- Turns with the earthing spindle of a 10 kV switch and lifts the bolt that frees the cable door; in some cubicles it also pulls a link to a second earthing switch.
- Spindle: hexagon 17 across flats, turning 120°, from 60° below horizontal to 60° above. The lever must sit on it without play.
- Bolt: 4.76 thick, slides vertically and has to rise 69 mm. It is driven through a horizontal fork by a shoulder screw with a Ø10 shoulder and an M8 thread 13 long.
- Room along the spindle: 7.15 mm, between the bolt's back and a fixed plate. That plate has an arc-shaped slot, 10 wide on radius 40, for the screw's end.
- Load: if the bolt jams near the end of a stroke, the operator's whole 67 N m, and with it the 51 N m of the spring that throws the spindle over.
- Indoors, 1,000 operations.
- 500 a year.

A lever that swings 60° to each side of horizontal lifts by 2 R sin 60°. For 69 mm that makes R = 40, which also puts the screw's end in the fixed plate's slot.

The 7.15 mm gap takes 6.35 mm plate, with 0.8 mm left for running clearance. Laser-cut S235 is too weak: a bolt jammed at an end of its travel puts (67 + 51) / (0.04 x cos 60°) = 5.9 kN on the screw. Where the 22 mm wide arm leaves the hub, 25.8 mm from the screw, bending, thrust and the bolt's 5.7 mm offset add up to about 380 MPa, over the yield of 235. So the lever is cut from S690QL of the same thickness, which yields at 690, 1.8 times that stress. A laser hardens the edges of this steel, so the holes for the broach and the tap are drilled.

The hub is Ø36, so at least 8 mm of steel stays outside the hexagon's corners. The hexagon is broached from a pilot hole to 16.97, so that it presses onto the spindle without play. The M8 thread is tapped straight into the plate, five turns, and the rest of the screw runs in the slot behind. Zinc plating protects it.

CAD program (FreeCAD, mm):

```python
"""Earthing lever."""

import math

import FreeCAD as App
import Part
from FreeCAD import Vector

PLATE = 6.35  # S690QL: a jammed bolt would bend S235
HANDLE_HEX = 17
LEVER_R, LEVER_HEX = 40, HANDLE_HEX - 0.03
SHOULDER_THREAD = 8


def hexagon(flats, amount):
    radius = flats / 2 / math.cos(math.radians(30))
    corners = [
        Vector(radius * math.cos(math.radians(a)), radius * math.sin(math.radians(a)), 0)
        for a in range(0, 360, 60)
    ]
    outline = Part.makePolygon(corners + corners[:1])
    return Part.Face(outline).extrude(Vector(0, 0, amount))


def lever_arm(radius, hub):
    half = 22 / 2
    start_low, end_low = Vector(0, -half, 0), Vector(radius, -half, 0)
    start_high, end_high = Vector(0, half, 0), Vector(radius, half, 0)
    outline = Part.Wire([
        Part.LineSegment(start_low, end_low).toShape(),
        Part.Arc(end_low, Vector(radius + half, 0, 0), end_high).toShape(),
        Part.LineSegment(end_high, start_high).toShape(),
        Part.LineSegment(start_high, start_low).toShape(),
    ])
    arm = Part.Face(outline).extrude(Vector(0, 0, PLATE))
    arm = Part.makeCylinder(hub / 2, PLATE).fuse(arm).removeSplitter()
    return arm.cut(Part.makeCylinder(SHOULDER_THREAD / 2, PLATE, Vector(radius, 0, 0)))


lever = lever_arm(LEVER_R, 36)
lever = lever.cut(hexagon(LEVER_HEX, PLATE))

result = lever
Part.show(result)
```
